Two of these feed the two liquids of a gelling grout, at 4 bar, from inside a packer's core into the void round it. Measured inward from the rubber skin's compressed outer face, the core's outside lies at 44.8 mm and its inside at 48.8. The 12 mm skin rests on a 38 mm boss with a 24.5 mm bore and must stay squeezed by 2.2 mm. The core's hole is 21 mm round with two flats 17.3 mm apart. A steel band with a 40 mm hole surrounds the outer end and stands 5 mm above the datum; nothing may stand more than 14 mm above it. Inside the core a valve with a male R1/4 taper thread screws in, with sealant. The partner sits 17° further round, and the two jets must meet. Yearly need: 40.

One turned piece of 304 does the sealing, holding and feeding. Its 38 mm flange presses on the skin over the whole boss. A 24.4 mm collar, 44.8 mm long, stops on the core and so sets the squeeze at 2.2 mm however hard the nut is pulled. A groove in the collar takes a 21 × 2 O-ring, squeezed by about a fifth in the boss.

Below the collar an M20 × 1.5 shank passes the core and takes a nut. Two flats, 17 mm across, fit the core's hole, so the nipple cannot turn and its jet keeps its aim. They leave 1.9 mm of wall over the G1/4 thread.

The head is 12 mm high, within the 14 allowed, and tapers toward its top. The 8 mm bore ends under a 2 mm roof, and a 7.5 mm side hole, centred 6 mm above the skin, points at the partner. About two thirds of it looks over the band.

The model, in CadQuery:

```python
"""Grout nipple. Its outlet points along +y."""

import cadquery as cq

G14 = (13.157, 1.337)
LAYERS = 20, 15, 4, 3, 5  # from the core outward
SEAT_H, SKIN_T = sum(LAYERS[:2]), sum(LAYERS[2:])
NIPPLE_FLANGE = 38
NIPPLE_BITE = 2.2
WEB_BOSS_BORE = 24.5
NIPPLE_COLLAR_D, NIPPLE_COLLAR_L, NIPPLE_L, NIPPLE_GROOVE = WEB_BOSS_BORE - 0.1, SEAT_H + SKIN_T - NIPPLE_BITE, 62, (21.4, 20, 22.7)
GROUT_NIPPLE = dict(thread=(20, 1.5), flats=17, port=G14, head=12, bore=8)
NIPPLE_PORT_L = 12
OUTLET_D, OUTLET_Z, OUTLET_ROOF = 7.5, -6, 2  # the grout nipples' outlets face each other, so that the two jets mix


def section(outside, inside):
    """Half section of a round piece about z, from its outer and inner lines of (diameter, z), both with z rising."""
    return cq.Workplane("XZ").polyline([(d / 2, z) for d, z in [*outside, *inside[::-1]]]).close()


def band(d, z0, z1, to):
    """Section of a groove between the diameters d and to."""
    return section([(max(d, to), z0), (max(d, to), z1)], [(min(d, to), z0), (min(d, to), z1)])


def minor(thread):
    """Diameter to which an inside thread is bored."""
    return thread[0] - thread[1]


def nipple_outside(size):
    d, head = size["thread"][0], size["head"]
    return [(NIPPLE_FLANGE - head, -head), (NIPPLE_FLANGE, -1.5), (NIPPLE_FLANGE, 0), (NIPPLE_COLLAR_D, 0), (NIPPLE_COLLAR_D, NIPPLE_COLLAR_L - 0.3), (NIPPLE_COLLAR_D - 0.6, NIPPLE_COLLAR_L),
            (d, NIPPLE_COLLAR_L), (d, NIPPLE_L - 1), (d - 2, NIPPLE_L)]


def tapped_port(thread, mouth, way):
    """Line of (diameter, z) of a pipe thread and the hole under it, from its mouth inward."""
    core, tapped, drilled = round(minor(thread), 1), mouth + way * NIPPLE_PORT_L, mouth + way * (NIPPLE_PORT_L + 3)
    return [(thread[0], mouth), (thread[0], tapped), (core, tapped), (core, drilled)]


def nipple(size, mouth):
    """Its flange lies on the skin at z = 0; the shank passes through the core and takes a nut and a fitting. mouth is the inner line in its head."""
    port = tapped_port(size["port"], NIPPLE_L, -1)[::-1]
    body = section(nipple_outside(size), [*mouth, (size["bore"], port[0][1]), *port]).revolve(360, (0, 0), (0, 1))
    groove = band(*NIPPLE_GROOVE, NIPPLE_FLANGE).revolve(360, (0, 0), (0, 1))
    flats = (
        cq.Workplane("XY", origin=(0, 0, NIPPLE_COLLAR_L))
        .pushPoints([(side * (size["flats"] + NIPPLE_FLANGE) / 2, 0) for side in (-1, 1)])
        .rect(NIPPLE_FLANGE, NIPPLE_FLANGE)
        .extrude(NIPPLE_L)
    )
    return body.cut(groove).cut(flats)


top = -GROUT_NIPPLE["head"]
outlet = cq.Workplane("XZ", origin=(0, 0, OUTLET_Z)).circle(OUTLET_D / 2).extrude(-NIPPLE_FLANGE)

result = nipple(GROUT_NIPPLE, [(0, top), (0, top + OUTLET_ROOF), (GROUT_NIPPLE["bore"], top + OUTLET_ROOF)]).cut(outlet)
```
